This is one of two folding blades on a drone propeller that turns clockwise, seen from above.

Datum: the rotor shaft's axis.

- Pivot pin: 2.95 mm across, 9 mm from the datum, parallel to the shaft.
- Hub: two plates 2.7 mm apart, with round ends of 5 mm radius about the pin. A block between them ends 4.2 mm from the datum.
- A wave washer, 6 mm across and 0.3 mm high as fitted, presses on the blade from the upper plate with 3 N, so a folded blade doesn't rattle.
- The blade swings 95° each way from straight out, and is flung open by rotation.
- Propeller diameter: 229 mm.
- Thrust: 3.75 N per blade at 9,000 rpm, with air drawn through the disc at about 8.6 m/s.
- Outdoors, -10 to 40 °C.

The yearly need is 16,000.

Spinning loads this blade far more than lift does. At about 4.5 g, with its centre of mass 51 mm out, it pulls on its pin with 0.0045 x 0.051 x 942² ≈ 200 N. Glass-filled nylon takes that: 200 / (2.95 x 2.4) = 28 MPa in the pin hole. A mould repeats the twisted shape and the weight, which keeps pairs balanced.

The root is 2.6 mm thick and 8.8 mm wide, with a shallow recess for the washer. Outside the hub plates the neck thickens to 3.5 mm, far enough from the pin to clear them as the blade swings. Its stress is estimated at 39 MPa at full thrust, still to be tested.

The chord is widest, 28.9 mm, at 32 mm radius and narrows to 17.2 mm at 100 mm. At 75 mm the blade is set at 12°; the air arrives at about 7°, which leaves 5° to make lift. Thickness falls to 1.3 mm at 100 mm radius to save weight where it pulls most.

The part in FreeCAD (millimetres):

```python
"""CW blade, drawn about its pin: the shaft's axis is at x = -9, the blade runs along +x, and z points up from the middle of the root's thickness."""

import math
import FreeCAD as App
import Part
from FreeCAD import Vector

BLADE_WASHER = (3.1, 6)
WAVE_FITTED = 0.3
HUB_DECK = 25.9
HUB_POST = 28.6
BLADE_PIN = 9
BLADE_ROOT = 8.8
BLADE_T = 2.6
BLADE = ((14.4, 3.9, -3.9, 0, 0, 2), (16.4, 4.7, -4.7, -0.1, 0.4, 3.3), (18.5, 5.5, -5.8, 0.4, 2.2, 3.6), (22, 7, -9.6, 1.1, 6.2, 3.2), (26, 8.6, -15.2, 1.3, 10, 2.6), (32, 9.6, -17, 1.3, 11.2, 2.1), (50, 10.5, -14.6, 1.1, 8, 1.7),
         (75, 10.8, -10.4, 1.6, 4.6, 1.5), (100, 10.4, -6.6, 0.3, 2.8, 1.3), (108, 9, -5.4, -0.1, 2.1, 1.2), (112.5, 5.4, -4.8, -0.7, 1.4, 1.1), (114.3, 0.5, -4.4, -1.5, 0.7, 1))
BLADE_Z, BLADE_SPRING = HUB_DECK + BLADE_T / 2, HUB_POST - WAVE_FITTED


def eased(rows, count, sizes=3):
    """Rows at even steps on curves that pass through the given ones and never overshoot."""
    steps = [math.dist(a[:sizes], b[:sizes]) for a, b in zip(rows, rows[1:])]
    rates = [[(v - u) / h for u, v in zip(a, b)] for a, b, h in zip(rows, rows[1:], steps)]
    slopes = [rates[0], *([2 * p * q / (p + q) if p * q > 0 else 0 for p, q in zip(a, b)] for a, b in zip(rates, rates[1:])), rates[-1]]
    out = []
    for i in range(count):
        s, k = i * sum(steps) / (count - 1), 0
        while k < len(steps) - 1 and s > steps[k]:
            s, k = s - steps[k], k + 1
        t, h = s / steps[k], steps[k]
        out.append(tuple((1 + 2 * t) * (1 - t) ** 2 * a + t * (1 - t) ** 2 * h * p + t * t * (3 - 2 * t) * b + t * t * (t - 1) * h * q for a, b, p, q in zip(rows[k], rows[k + 1], slopes[k], slopes[k + 1])))
    return out


def root_outline(end, corner, z):
    """Round about the pin, with rounded corners at the blade's end."""
    r = BLADE_ROOT / 2
    q = corner * (1 - math.sqrt(0.5))
    a, b = Vector(0, r, z), Vector(0, -r, z)
    c, d = Vector(end - corner, -r, z), Vector(end, corner - r, z)
    e, f = Vector(end, r - corner, z), Vector(end - corner, r, z)
    return Part.Wire([
        Part.Arc(a, Vector(-r, 0, z), b).toShape(),
        Part.LineSegment(b, c).toShape(),
        Part.Arc(c, Vector(end - q, q - r, z), d).toShape(),
        Part.LineSegment(d, e).toShape(),
        Part.Arc(e, Vector(end - q, r - q, z), f).toShape(),
        Part.LineSegment(f, a).toShape(),
    ])


def camber(row, u):
    """The middle line of a blade section, u from the leading to the trailing edge."""
    _, front, back, rise, drop, _ = row
    return front + (back - front) * u, rise - drop * u + 0.16 * (front - back) * u * (1 - u) * min(drop / 2, 1)


def aerofoil(row):
    points = []
    for k in range(12):
        u, s = (1 - math.cos(k * math.pi / 6)) / 2, math.sin(k * math.pi / 6)
        y, z = camber(row, u)
        points.append(Vector(row[0] - BLADE_PIN, y, z + row[5] / 2 * math.copysign(abs(s) ** 0.45, s) * (1.05 - 0.15 * u) * bool(k % 6)))
    curve = Part.BSplineCurve()
    curve.interpolate(Points=points, PeriodicFlag=True, Parameters=[float(k) for k in range(13)])
    return Part.Wire([curve.toShape()])


def blade_rows():
    return eased(BLADE[:5], 9)[:-1] + eased(BLADE[4:], 24)


hand = -1

blade = Part.makeLoft([aerofoil(row) for row in blade_rows()], True, False, False, 8)
root = Part.Face(root_outline(7.2, 1.5, -BLADE_T / 2)).extrude(Vector(0, 0, BLADE_T))
blade = blade.fuse(root).removeSplitter()
blade = blade.cut(Part.makeCylinder(1.53, 10, Vector(0, 0, -5)))
spring = BLADE_SPRING - BLADE_Z
blade = blade.cut(Part.makeCylinder((BLADE_WASHER[1] + 0.3) / 2, BLADE_T - spring, Vector(0, 0, spring)))  # a wave washer's 3 N hold the stowed blade with 3.5 N mm
if hand < 0:
    blade = blade.mirror(Vector(0, 0, 0), Vector(0, 1, 0))

result = blade
Part.show(result)
```
